Design the outer arm of a toy excavator's fixed boom, built from blocks on a 7 mm grid with 4.0 mm holes. With the datum at the arm's bend, two splice strips lie along it with their faces at y = ±5, each offering 4.0 mm sockets at x = -70, -63 and -56; they end at x = -51.1. The scoop's cross beam lies square to the far end, its face at y = -33 and its middle 4.0 mm hole at x = 0. The scoop weighs under 20 g, but a child may pull it along that hole's axis with 14 N before it should let go. In other builds the same piece must join blocks on all sides and take 5.5 mm axles. Blocks are 6 mm thick, with edges 5 mm from the holes. The yearly need is 50,000.

Splice and scoop lie on two lines at right angles, so the arm is one bent block: eleven holes along x, then four more downward. One piece avoids a peg joint at the corner.

It is moulded in ABS with a 1.2 mm middle web and a 1.1 mm rim 6 mm high. The 14 N pull bends the long leg most near the splice. At the hole 49 mm from the bend the moment is 14 x 49 = 686 N mm. The two rims alone give a section modulus of about 52 mm³, so the stress is 13 MPa, low for ABS.

Pegs stand at every second hole; on the long leg, opposite edges are staggered. Two enter the upper strip and one the lower; one on the end carries the scoop. There is none at x = -7 on the inner edge, where it would lie against the short leg. One hole in each leg is 5.6 mm for axles. The tool parts on the web, and the gate is in a peg near mid length.

The model, in FreeCAD:

```python
"""Arm."""

import FreeCAD as App
import Part
from FreeCAD import Vector
from math import cos, radians, sin, tan

P = 7  # grid
EDGE, THICK, RIM, WEB = 5, 6, 1.1, 1.2  # outer hole to edge; a block's thickness, rim and middle web
HOLE, RING = 4, 6.2
SHAFT_HOLE, SHAFT_RING = 5.6, 8.4
GRIP, SLIP = 0.09, 0.1  # a peg's two lands are over its hole's size, the rest of it under
LAND_W, LAND_L, LAND_RAMP = 0.8, 2, 0.5  # they spring the ring oval: about 14 N a peg
PEG, PEG_L, LEAD = HOLE - SLIP, 3, 0.4
GROOVE_W = 1.4
GROOVE_L = 2.1
DRAFT = 0.5

X, Z = Vector(1, 0, 0), Vector(0, 0, 1)


def lands(bore, start, end):
    """Two narrow lands along x, in the plane z = 0, that grip a bore."""
    r = (bore + GRIP) / 2
    land = Part.makeCylinder(r, end - start, Vector(start, 0, 0), X)
    ramp = Part.makeCone(r, r - GRIP - SLIP, LAND_RAMP, Vector(end, 0, 0), X)
    return land.fuse(ramp).common(Part.makeBox(4 * end, 2 * bore, LAND_W, Vector(-2 * end, -bore, -LAND_W / 2)))


def peg():
    """A peg along +x from a block's edge, grooved on both sides to just short of its tip."""
    shank = Part.makeCylinder(PEG / 2, PEG_L - LEAD + RIM / 2, Vector(-RIM / 2, 0, 0), X)
    tip = Part.makeCone(PEG / 2, PEG / 2 - LEAD, LEAD, Vector(PEG_L - LEAD, 0, 0), X)
    part = shank.multiFuse([tip, lands(HOLE, -RIM / 2, LAND_L)])
    for z in (WEB / 2, -WEB / 2 - PEG):
        part = part.cut(Part.makeBox(2 * GROOVE_L, GROOVE_W, PEG, Vector(-GROOVE_L, -GROOVE_W / 2, z)))
    return part.removeSplitter()


def post(d, down, up):
    """A round post that narrows both ways from z = 0."""
    slope = tan(radians(DRAFT))
    upper = Part.makeCone(d / 2, d / 2 - up * slope, up)
    lower = Part.makeCone(d / 2, d / 2 - down * slope, down, Vector(0, 0, 0), -Z)
    return upper.fuse(lower)


def pegs_at(origin, along, normal, steps):
    """Pegs on the edge beside the holes that lie the given steps from origin; directions in degrees."""
    places = []
    for i in steps:
        x, y = polar(EDGE, normal, polar(i * P, along, origin))
        places.append(App.Placement(Vector(x, y, 0), App.Rotation(Z, normal)))
    return places


def block(legs, holes, pegs, shaft_holes=()):
    """A bent block: a rim round a middle web, a ring round each hole, pegs on the parting line."""
    holes = [h for h in holes if h not in shaft_holes]
    taper = THICK / 2 * tan(radians(DRAFT))
    sections = [bent_outline(*legs, inset, z) for inset, z in ((taper, -THICK / 2), (0, 0), (taper, THICK / 2))]
    part = Part.makeLoft(sections, True, True)
    for side in (1, -1):
        floor = bent_outline(*legs, RIM, side * WEB / 2)
        mouth = bent_outline(*legs, RIM - taper, side * (WEB / 2 + THICK / 2))
        part = part.cut(Part.makeLoft([floor, mouth], True, True))
    posts, bores = [], []
    for places, ring, bore in ((holes, RING, HOLE), (shaft_holes, SHAFT_RING, SHAFT_HOLE)):
        for x, y in places:
            posts.append(post(ring, THICK / 2, THICK / 2).translated(Vector(x, y, 0)))
            bores.append(Part.makeCylinder(bore / 2, 2 * THICK, Vector(x, y, -THICK)))
    part = part.multiFuse(posts).removeSplitter()
    part = part.cut(bores)
    one_peg = peg()
    part = part.multiFuse([one_peg.transformed(place.toMatrix()) for place in pegs])
    return part.removeSplitter()


def polar(length, angle, start=(0, 0)):
    return (start[0] + length * cos(radians(angle)), start[1] + length * sin(radians(angle)))


def bent_outline(first, second, angle, inset, z):
    """Two legs from a bend at the origin: one along -x, one along angle; all edges moved in by inset, at height z."""
    edge = EDGE - inset
    mitre = edge / cos(radians(angle / 2))
    end = inset - first
    tip = polar(second - inset, angle)
    corners = [(end, -edge), polar(mitre, angle / 2 - 90), polar(edge, angle - 90, tip), polar(edge, angle + 90, tip), polar(mitre, angle / 2 + 90), (end, edge)]
    return Part.makePolygon([Vector(x, y, z) for x, y in corners + corners[:1]])


long = [((i - 10) * P, 0) for i in range(11)]
short = [(0, -i * P) for i in range(1, 5)]
pegs = pegs_at(long[0], 0, 90, range(0, 11, 2)) + pegs_at(long[0], 0, -90, (1, 3, 5, 7)) + pegs_at(long[0], 0, 180, (0,))
pegs += pegs_at((0, 0), -90, 0, (0, 2, 4)) + pegs_at((0, 0), -90, 180, (2, 4)) + pegs_at((0, 0), -90, -90, (4,))

result = block((10 * P + EDGE, 4 * P + EDGE, -90), long + short, pegs, [long[4], short[1]])
Part.show(result)
```
